Two small gear motors turn the rotary valves of a knee damper, and this piece carries them on the valve block and stops the valves at both ends of their 110° travel. Origin: the damper's axis, at the block's top face. The block reaches back to x = −28.5 and is 27 mm wide; in front of it rises the damper's barrel, 29 mm across. The block has M2.5 threads at x = −17.5 and −23.5, y = 0. The valves turn at x = −20.5, y = ±8. Each head is 5.6 mm across and stands 2 mm high with a lug 1.8 mm wide reaching 4.8 mm out, which swings from 150° to 260° (y = +8) or from 330° to 80° (y = −8). The drive slot's floor is 4.8 mm below the block's face. Each motor has a 4 mm pilot, a shaft 10 mm long and two M1.6 threads, 2.2 mm deep and 9 mm apart along x. It stalls at 0.065 N·m. A hood closes round the block with 0.1 mm to spare at its sides. Quantity: 200 a year.

Thickness comes first. The motor shaft reaches 10 mm and the slot's floor lies 4.8 mm down, so anything under 5.2 mm would let the shaft bottom. 5.5 mm leaves 0.3 mm.

The stops are cut into the plate itself. A pocket 2.1 mm deep under each motor gives the lug its 110° sector, and the sector's ends are the stops. The lug meets them from 3.7 to 4.8 mm out, so at stall it presses with only 0.065 / 0.00425 = 15 N, and aluminium 7075 is ample. The pocket's roof clears the valve's head by 0.1 mm and keeps the valve down.

The motor screws go in from below, since the motors cover their tops. Their heads are sunk by 4.1 mm, which leaves a 1.4 mm floor and puts 1.6 mm of an M1.6 × 3 into the motor.

The plate has the block's outline, with a hollow front that clears the barrel by 0.2 mm. It is milled from a block, the underside with its pockets first.

CAD program (build123d, mm):

```python
"""Motor plate."""

import math
from collections import namedtuple
from build123d import *

sin = lambda degrees: math.sin(math.radians(degrees))
cos = lambda degrees: math.cos(math.radians(degrees))
tan = lambda degrees: math.tan(math.radians(degrees))
SEAL_LEAD = 30
KNEE_CYLINDER_D = 29
BLOCK_X, BLOCK_W, BLOCK_Z = -28.5, 27, (32, 68)  # the valve block on the cylinder's back
VALVE_X = -20.5
VALVE_Y = 8
VALVE_D = 6
VALVE_Z = (42, 70)
VALVE_RANGE = 110
VALVE_LUG = (4.8, 1.8)
VALVE_LUG_HEADING = 150
MOTOR_PLATE_T, MOTOR_PLATE_SCREWS, MOTOR_SCREWS_APART = 5.5, (-17.5, -23.5), 9


def facing(at, direction):
    """A frame at a point, with its z axis along a direction."""
    return Plane(at, z_dir=direction).location


Z = Vector(0, 0, 1)
HAND = (-1, 1)  # outer side, inner side


def sketch(edges, plane):
    face = Face(Wire(edges))
    return plane * (face if face.normal_at().Z > 0 else -face)


def outline(corners, plane=Plane.XZ, broken=0.0):
    """A face through corners (x, y) or (x, y, radius). A bare number between two corners is the radius of an arc, positive where it turns left.
    broken: the chamfer on the plain outside corners of a turned section that runs counter-clockwise."""
    spots = [c for c in corners if isinstance(c, tuple)]
    bows = [n if not isinstance(n, tuple) else 0 for c, n in zip(corners, [*corners[1:], ()]) if isinstance(c, tuple)]
    ends, edges = [], []
    for k, c in enumerate(spots):
        p = Vector(c[:2])
        back, on = Vector(spots[k - 1][:2]) - p, Vector(spots[(k + 1) % len(spots)][:2]) - p
        a, b = back.normalized(), on.normalized()
        half = math.radians(a.get_angle(b)) / 2
        if len(c) > 2 and c[2]:
            ends.append((p + a * (c[2] / math.tan(half)), p + b * (c[2] / math.tan(half))))
            edges.append(Edge.make_three_point_arc(ends[-1][0], p + (a + b).normalized() * (c[2] / math.sin(half) - c[2]), ends[-1][1]))
        elif len(c) == 2 and broken and c[0] > 0 and b.cross(a).Z > 0.9 and min(back.length, on.length) > 2.2 * broken and not bows[k] and not bows[k - 1]:
            ends.append((p + a * broken, p + b * broken))
            edges.append(Edge.make_line(*ends[-1]))
        else:
            ends.append((p, p))
    for k, bow in enumerate(bows):
        a, b = ends[k][1], ends[(k + 1) % len(spots)][0]
        if bow:
            rise = math.copysign(abs(bow) - math.sqrt(bow**2 - ((b - a).length / 2) ** 2), bow)
            edges.append(Edge.make_three_point_arc(a, (a + b) / 2 + (b - a).normalized().cross(Z) * rise, b))
        elif (b - a).length > 1e-6:
            edges.append(Edge.make_line(a, b))
    return sketch(edges, plane)


def belt(circles, plane=Plane.XZ, grow=0.0):
    """A face whose edge runs counter-clockwise round circles (x, y, r), as a belt does; a negative r is a hollow, 0 a sharp corner."""
    circles = [(Vector(x, y), r + grow if r else 0) for x, y, r in circles]
    headings = [math.atan2((b - a).Y, (b - a).X) - math.acos((ra - rb) / (b - a).length) for (a, ra), (b, rb) in zip(circles, circles[1:] + circles[:1])]
    on = lambda k, angle: circles[k % len(circles)][0] + Vector(math.cos(angle), math.sin(angle)) * circles[k % len(circles)][1]
    edges = []
    for k, (_, r) in enumerate(circles):
        sweep = math.copysign((math.copysign(1, r) * (headings[k] - headings[k - 1])) % math.tau, r)
        if r:
            edges.append(Edge.make_three_point_arc(*(on(k, headings[k - 1] + sweep * f) for f in (0, 0.5, 1))))
        edges.append(Edge.make_line(on(k, headings[k]), on(k + 1, headings[k])))
    return sketch(edges, plane)


def oblong(x0, x1, y0, y1, plane=Plane.XY, r=0):
    return outline([(x0, y0, r), (x1, y0, r), (x1, y1, r), (x0, y1, r)], plane)


def disc(d, plane=Plane.XY, at=(0, 0)):
    return sketch([Edge.make_circle(d / 2, Plane(at))], plane)


def polar(r, heading):
    return r * cos(heading), r * sin(heading)


Bore = namedtuple("Bore", "kind at along d depth mouth thread pitch length", defaults=(0, 0, 0, 0))


def drilled(at, along, d, depth, mouth=0.0):
    """mouth: the width of the chamfer or countersink."""
    return Bore("drill", Vector(at), Vector(along), d, depth, mouth)


def sunk(at, along, d, depth):
    """A counterbore."""
    return Bore("sink", Vector(at), Vector(along), d, depth)


def drill(holes):
    """Cuts holes in the piece that is being built."""
    for h in holes:
        r = h.d / 2
        tip = r * tan(31) if h.kind in ("drill", "ream") or 0 < h.thread <= 8 else 0
        mouth = [(h.thread / 2, 0), (h.thread / 2, h.length), (r, h.length)] if h.thread else [(r + h.mouth, 0), (r, h.mouth / tan(SEAL_LEAD if h.kind == "cone" else 45))] if h.mouth else [(r, 0)]
        revolve(facing(h.at, h.along) * outline([(0, 0), *mouth, (r, h.depth), (0, h.depth + tip)]), Axis(h.at, h.along), mode=Mode.SUBTRACT)


VALVES_IN_DAMPER = [Pos(VALVE_X, s * VALVE_Y, 0) * Rot(0, 0, 90 - 90 * s) for s in HAND]
MOTOR_SCREWS = [(VALVE_X + a * MOTOR_SCREWS_APART / 2, s * VALVE_Y) for s in HAND for a in HAND]
MOTOR_SCREW_SEAT, LUG_POCKET_H = MOTOR_PLATE_T - 1.4, VALVE_Z[1] - BLOCK_Z[1] + 0.1
MOTOR_PLATE_HOLES = [*(drilled((VALVE_X, s * VALVE_Y, 0), Z, 4.2, MOTOR_PLATE_T + 1) for s in HAND), *(drilled((x, 0, 0), Z, 2.7, MOTOR_PLATE_T + 1) for x in MOTOR_PLATE_SCREWS),
                     *(drilled((x, y, 0), Z, 1.8, MOTOR_PLATE_T + 1) for x, y in MOTOR_SCREWS), *(sunk((x, y, 0), Z, 3.2, MOTOR_SCREW_SEAT) for x, y in MOTOR_SCREWS)]


def lug_pocket():
    """The room that a spool's lug swings in; its two ends are the valve's stops, open and shut."""
    reach, half = VALVE_LUG[0] + 0.2, VALVE_LUG[1] / 2
    ends = [(*polar(reach, VALVE_LUG_HEADING + turn), half) for turn in (0, VALVE_RANGE)]
    return belt([ends[0], (0, 0, reach + half - 0.05), ends[1], (0, 0, half)], Plane.XY) + disc(VALVE_D + 1.6)


with BuildPart() as plate:
    extrude(oblong(BLOCK_X, -11, -BLOCK_W / 2, BLOCK_W / 2, r=2), MOTOR_PLATE_T)
    extrude(disc(KNEE_CYLINDER_D + 0.4), MOTOR_PLATE_T, mode=Mode.SUBTRACT)
    for place in VALVES_IN_DAMPER:
        extrude(place * lug_pocket(), LUG_POCKET_H, mode=Mode.SUBTRACT)
    drill(MOTOR_PLATE_HOLES)

result = plate.part
```
